- Turns a motor's drive through 90 degrees and passes it on, 3:1 in and 4:1 out.
- Datum: a fixed steel pin, 2 mm, and the height z = 0 where the motor axis crosses it.
- Runs free on the pin between a boss face at z = -5.1 and another gear's hub at z = 1.3.
- Motor pinion: acetal, 9 teeth, module 0.5, shifted 0.4 module, 5.9 mm over its tips; it lies 5.85 to 9.85 mm from the pin axis.
- Driven gear: acetal, 36 teeth, module 0.5, shifted -0.4 module, its teeth thinned by 0.1 mm for all the backlash, 11.25 mm away, between z = -1 and 0.8.
- A 5.4 mm shaft end also stands 11.25 mm away, below the driven gear.
- 6 mN m, about 1,430 rpm, both ways, greased.
- Quantity: 40,000 each year.

The ratios give 27 crown teeth and a 9-tooth pinion, moulded as one piece. Both mates are acetal, so this is nylon.

The crown's teeth span radii of 6.6 to 7.7 mm. Inside 6.34 mm the motor pinion's rolling radius drops below its base circle, and no flank can work there. The disc is 15.6 mm across and clears the neighbouring shaft by 0.75 mm. Its web is 1.2 mm thick, with a thicker ring under the teeth.

The mesh pushes the gear down on its boss, so the height of the teeth is set from that face. Above, 0.1 mm of end play remains. The 2.1 mm bore runs the full 6.3 mm, which keeps the crown from tilting.

The small pinion carries 6 / 2.25 = 2.7 N over 1.8 mm, about 10 MPa. It has the same 0.4 module shift against undercut.

The model, in FreeCAD:

```python
"""Crown gear."""

from math import acos, cos, degrees, pi, radians, sin, tan

import FreeCAD as App
import Part
from FreeCAD import Vector

CASE_T = 18.8
PIN_D = 2
PIN_PLAY = 0.1
BORE_LEAD_IN = 0.3
MODULE, PRESSURE_ANGLE, BACKLASH, ROOT_R = 0.5, 20, 0.1, 0.15
FAST_PINION = 9
CROWN_TEETH = 27
FAST_SHIFT = 0.4
FAST_ADDENDUM = 0.98
DEDENDUM = 1.3
CROWN_INNER, CROWN_OUTER, CROWN_WEB = 6.6, 7.7, 1.2
CROWN_BASE, CROWN_ROOT, CROWN_TIP, CROWN_PINION_TOP = -5.1, -3.1, -1.95, 1.2
CROWN_HUB_D = 6
CROWN_HUB_TOP = -2

ORIGIN, Z_AXIS = Vector(0, 0, 0), Vector(0, 0, 1)


def polar(radius, angle):
    return Vector(radius * cos(radians(angle)), radius * sin(radians(angle)), 0)


def tooth_half_angle(teeth, shift, radius, thinning):
    """Half of an involute tooth's thickness at that radius, in radians; thinning is its share of the backlash."""
    pressure = radians(PRESSURE_ANGLE)
    roll = acos(min(1, MODULE * teeth / 2 * cos(pressure) / radius))
    return (pi / 2 + 2 * shift * tan(pressure) - thinning / MODULE) / teeth + tan(pressure) - pressure - tan(roll) + roll


def spur(teeth, shift, addendum, thinning):
    """The outline of an involute spur gear with rounded roots, with a tooth on +x."""
    pitch = MODULE * teeth / 2
    root, tip = pitch - MODULE * (DEDENDUM - shift), pitch + MODULE * (addendum + shift)
    base = pitch * cos(radians(PRESSURE_ANGLE))

    def gap_angle(radius):
        return 180 / teeth - degrees(tooth_half_angle(teeth, shift, radius, thinning))

    def flank(way, radius):
        return polar(radius, way * gap_angle(radius))

    # Below the base circle the flanks are radial, and the root arcs touch them and the floor of the gap
    angle = gap_angle(root)
    floor_x = root * cos(radians(angle))
    arc_x = floor_x + ROOT_R
    arc_y = (arc_x * sin(radians(angle)) - ROOT_R) / cos(radians(angle))

    edges = []
    for way in (-1, 1):
        centre = Vector(arc_x, way * arc_y, 0)
        start, middle, end = [centre + polar(ROOT_R, way * a) for a in (180, 135 + angle / 2, 90 + angle)]
        edges += [
            Part.Arc(start, middle, end).toShape(),
            Part.makeLine(end, flank(way, base)),
            Part.Arc(*[flank(way, radius) for radius in (base, (base + tip) / 2, tip + 0.02)]).toShape(),
            Part.makeLine(flank(way, tip + 0.02), Vector(tip + MODULE, 0, 0)),
        ]
    edges.append(Part.makeLine(Vector(floor_x, -arc_y, 0), Vector(floor_x, arc_y, 0)))
    gap = Part.Face(Part.Wire(Part.sortEdges(edges)[0]))

    # The circle starts inside a gap, so that each tooth tip is a single arc
    outline = Part.Face(Part.Wire(Part.makeCircle(tip))).rotated(ORIGIN, Z_AXIS, 180 / teeth)
    gaps = [gap.rotated(ORIGIN, Z_AXIS, (i + 0.5) * 360 / teeth) for i in range(teeth)]
    return outline.cut(gaps).Faces[0]


def fast_pinion():
    return spur(FAST_PINION, FAST_SHIFT, FAST_ADDENDUM, thinning=0)


def pin_bore(diameter, mouth, depth):
    """A bore along z from its mouth, with a lead-in."""
    lead_in = Part.makeCone((diameter + BORE_LEAD_IN) / 2, diameter / 2, BORE_LEAD_IN, Vector(0, 0, mouth))
    bore = Part.makeCylinder(diameter / 2, depth - BORE_LEAD_IN, Vector(0, 0, mouth + BORE_LEAD_IN))
    return bore.fuse(lead_in)


def crown_tooth_section(radius):
    """The rack tooth that rolls with the motor's pinion at that radius of the crown."""
    rolling = radius * FAST_PINION / CROWN_TEETH
    slope = tan(acos(MODULE * FAST_PINION / 2 * cos(radians(PRESSURE_ANGLE)) / rolling))
    half = rolling * (pi / FAST_PINION - tooth_half_angle(FAST_PINION, FAST_SHIFT, rolling, 0)) - BACKLASH / 2
    root, tip = half - (CROWN_ROOT + rolling) * slope, half - (CROWN_TIP + rolling) * slope
    section = [(-root, CROWN_ROOT), (root, CROWN_ROOT), (tip, CROWN_TIP), (-tip, CROWN_TIP), (-root, CROWN_ROOT)]
    return Part.makePolygon([Vector(radius, y, z) for y, z in section])


tooth = Part.makeLoft([crown_tooth_section(radius) for radius in (CROWN_INNER, CROWN_OUTER)], True, True)
teeth = [tooth.rotated(ORIGIN, Z_AXIS, i * 360 / CROWN_TEETH) for i in range(CROWN_TEETH)]

gear = Part.makeCylinder(CROWN_OUTER + 0.1, CROWN_ROOT - CROWN_BASE, Vector(0, 0, CROWN_BASE))
gear = gear.cut(Part.makeCylinder(CROWN_INNER - 0.1, CROWN_WEB, Vector(0, 0, CROWN_BASE + CROWN_WEB)))
hub = Part.makeCylinder(CROWN_HUB_D / 2, CROWN_HUB_TOP - CROWN_BASE, Vector(0, 0, CROWN_BASE))
pinion = fast_pinion().translated(Vector(0, 0, CROWN_HUB_TOP)).extrude(Vector(0, 0, CROWN_PINION_TOP - CROWN_HUB_TOP))
gear = gear.multiFuse(teeth + [hub, pinion]).removeSplitter()
gear = gear.cut(pin_bore(PIN_D + PIN_PLAY, CROWN_BASE, CASE_T))

result = gear
Part.show(result)
```
